Job: grip the tail of a limb servo in a small walking robot, so that the next limb piece can be bolted on behind it.

The servo case is 40 × 20 mm and 39.5 mm between its drive and rear faces. Its shaft is 10 mm from one end, and the tail end is 30 mm from the shaft. From the shaft towards the tail, 2 mm screw holes lie:
- on the drive face at 20.5 mm (7 mm either side) and 27.5 mm (in line);
- on the rear face at 13.5 and 27.5 mm, 7 mm either side.

A 20 mm disc turns on the shaft at each face; the rear one starts only 0.7 mm off the case.

The next piece has a flat back, 37.5 mm from the shaft. It has four M2 bolts, 3.8 mm either side of the centre line and 15.5 mm either side of the midpoint between the discs' outer faces, which are 25.5 mm from it. That midpoint is 19 mm from the drive face.

Torque: 0.55 N m in use, 1.67 stalled. Quantity: 4,000 a year.

A U over the tail reaches both screw patterns and leaves a flat web for the bolts. It is 1.2 mm 5052-H32 aluminium, laser cut and bent. At a stall the weak place is the web beside the rear cheek: relief slots leave 15 mm, and half the torque gives 3 × 835 / (15 × 1.2²) = 116 MPa in shear, just above yield, to be tested.

Beside the drive cheek, slots in the same place would be worse: two bolt holes would lie in line with them and leave 10.4 mm, which makes 167 MPa, against a yield of 111. The web would stay twisted after a stall. So on that side the lips end 12 mm from the discs' midpoint, with their slots right behind them and the web at its full 21 mm from there to the cheek. The torque reaches the bolts before it comes to the slots. Beside the bolt holes 16.2 mm remain, and 3 × 835 / (16.2 × 1.2²) = 107 MPa, just under yield, so the same test must cover this side too.

The same two holes start 1.1 mm from the bend, where two thicknesses, 2.4 mm, are usual, and would be pulled oval. So they are laser cut at 1.5 mm and drilled to 2.4 mm after bending, from the web's open back: 8,000 holes a year. The model below shows them finished.

The cheeks are 39.7 mm apart inside. That is 0.2 mm of play to slide the case in; it seats on the drive face and the rear screws draw the other cheek up.

The web's inside is 6.3 mm behind the servo's tail, which leaves room for nuts and bolt ends. Lips along both long edges stiffen it and stop 2.7 mm short of the case.

The rear cheek lies in the same plane as part of its disc, so its end is hollowed to an 11.5 mm radius, 1.5 mm clear. The drive cheek ends round at its disc's edge.

The model, in build123d:

```python
"""Servo holder. Sits on a servo's tail, back to back with the next limb piece.

x runs from the shaft toward the tail; z runs along the shaft toward the drive face, from midway between the discs' outer faces.
"""

import math
from build123d import *

SHEET = 1.0
HOLDER_SHEET = 1.2
LIP = 4.8  # height of a stiffening lip
DRIVE_LIP_END = 12  # z at which the lips end toward the drive cheek, short of its two bolts
RELIEF = 1.2
SCREW_HOLE = 2.4
DRIVE_FACE, REAR_FACE = 19, -20.5
CASE_MID = (DRIVE_FACE + REAR_FACE) / 2
CASE_HALF = (DRIVE_FACE - REAR_FACE) / 2
CASE_PLAY = 0.2  # of a U bracket over a case: it seats on the drive face, and the rear screws close the rest
U_MID, U_HALF = CASE_MID - CASE_PLAY / 2, CASE_HALF + CASE_PLAY / 2
DISC_D, DISC_HOLES, DISC_BORE = 20, 7, 8  # diameter, radius of the hole circle, centre hole of a cheek
MOUNT_X, MOUNT_PITCH = 20.5, 7
TAIL_MOUNTS = [(MOUNT_X + MOUNT_PITCH, way * MOUNT_PITCH) for way in (1, -1)]
REAR_MOUNTS = TAIL_MOUNTS + [(MOUNT_X - MOUNT_PITCH, way * MOUNT_PITCH) for way in (1, -1)]
DISC_MOUNTS = [(DISC_HOLES, 0), (0, DISC_HOLES), (-DISC_HOLES, 0), (0, -DISC_HOLES)]
WEB_BOLTS = [(a * 3.8, b * 15.5) for a in (1, -1) for b in (1, -1)]  # near the cheeks, so that a stalled servo twists little of the web; the two by the drive cheek are cut at 1.5 and drilled out after bending
WEB_BORE = 6
FORK_WIDTH = 22
HOLDER_WIDTH, HOLDER_REACH = 21, 37.5


def fold(sheet, at, way, width, angle=90, thickness=SHEET):
    """Adds a bend at the edge of a sheet, toward its +z. Gives the plane of the flange: x along the bend, y away from it."""
    edge = Plane(sheet.from_local_coords((*at, 0)), x_dir=sheet.x_dir * way[1] - sheet.y_dir * way[0], z_dir=sheet.z_dir)
    axis = Axis(edge.from_local_coords((0, 0, 2 * thickness if angle > 0 else -thickness)), edge.x_dir * math.copysign(1, angle))
    corners = [(-width / 2, 0, 0), (width / 2, 0, 0), (width / 2, 0, thickness), (-width / 2, 0, thickness)]
    revolve(Face(Wire.make_polygon([edge.from_local_coords(c) for c in corners])), axis, abs(angle))
    origin = Vertex(edge.origin).rotate(axis, abs(angle)).center()
    return Plane(origin, x_dir=edge.x_dir, z_dir=edge.z_dir.rotate(Axis((0, 0, 0), axis.direction), abs(angle)))


def holes(points, d=SCREW_HOLE):
    with Locations(*points):
        Circle(d / 2, mode=Mode.SUBTRACT)


def disc_seat(y):
    """Centre hole and four screw holes, spaced as in a servo disc. Here three of them meet the holes of the case's drive face; the one nearest the shaft stays empty."""
    holes([(0, y)], DISC_BORE)
    holes([(u, y + v) for u, v in DISC_MOUNTS])


def cheek(length, width=FORK_WIDTH):
    """A round-ended cheek with those holes."""
    with Locations((0, length / 2)):
        Rectangle(width, length)
    with Locations((0, length)):
        Circle(width / 2)
    disc_seat(length)


def lipped_web(plane, half_length, width, thickness, bolts, bore, bolts_y, lip_top):
    """The web of a U bracket with a lip along each edge, and four bolt holes round a bore. The lips end at lip_top; from their slots on, the web has its full width."""
    edge, lip_foot = width / 2 - 2 * thickness, 2 * RELIEF - half_length
    lip_middle, lip_length = (lip_foot + lip_top) / 2, lip_top - lip_foot
    with BuildSketch(plane) as web:
        Rectangle(2 * edge, 2 * half_length)
        with GridLocations(0, 2 * half_length - RELIEF, 1, 2):
            Rectangle(width, RELIEF)
        with Locations((0, half_length)):
            Rectangle(width, half_length - lip_top - RELIEF, align=(Align.CENTER, Align.MAX))
        with Locations((0, lip_middle)), GridLocations(width, lip_length + RELIEF, 2, 2):
            SlotOverall(5 * thickness, RELIEF, mode=Mode.SUBTRACT)
        holes([(0, bolts_y)], bore)
        holes([(u, v + bolts_y) for u, v in bolts])
    extrude(web.sketch, thickness)
    for side in (1, -1):
        with BuildSketch(fold(plane, (side * edge, lip_middle), (side, 0), lip_length, thickness=thickness)) as lip:
            Rectangle(lip_length, LIP - 2 * thickness, align=(Align.CENTER, Align.MIN))
        extrude(lip.sketch, thickness)


HOLDER_WEB = Plane((HOLDER_REACH, 0, U_MID), x_dir=(0, -1, 0), z_dir=(-1, 0, 0))

web, flat, to_axis = HOLDER_WEB, U_HALF - HOLDER_SHEET, HOLDER_REACH - 2 * HOLDER_SHEET
with BuildPart() as holder:
    lipped_web(web, flat, HOLDER_WIDTH, HOLDER_SHEET, WEB_BOLTS, WEB_BORE, -U_MID, DRIVE_LIP_END - U_MID)
    with BuildSketch(fold(web, (0, flat), (0, 1), HOLDER_WIDTH, thickness=HOLDER_SHEET)):
        cheek(to_axis - MOUNT_X, HOLDER_WIDTH)
    extrude(amount=HOLDER_SHEET)
    with BuildSketch(fold(web, (0, -flat), (0, -1), HOLDER_WIDTH, thickness=HOLDER_SHEET)):
        Rectangle(HOLDER_WIDTH, to_axis - 9, align=(Align.CENTER, Align.MIN))
        holes([(0, to_axis)], DISC_D + 3)
        holes([(0, to_axis - MOUNT_X)], DISC_BORE)
        holes([(y, to_axis - x) for x, y in REAR_MOUNTS])
    extrude(amount=HOLDER_SHEET)

result = holder.part
```
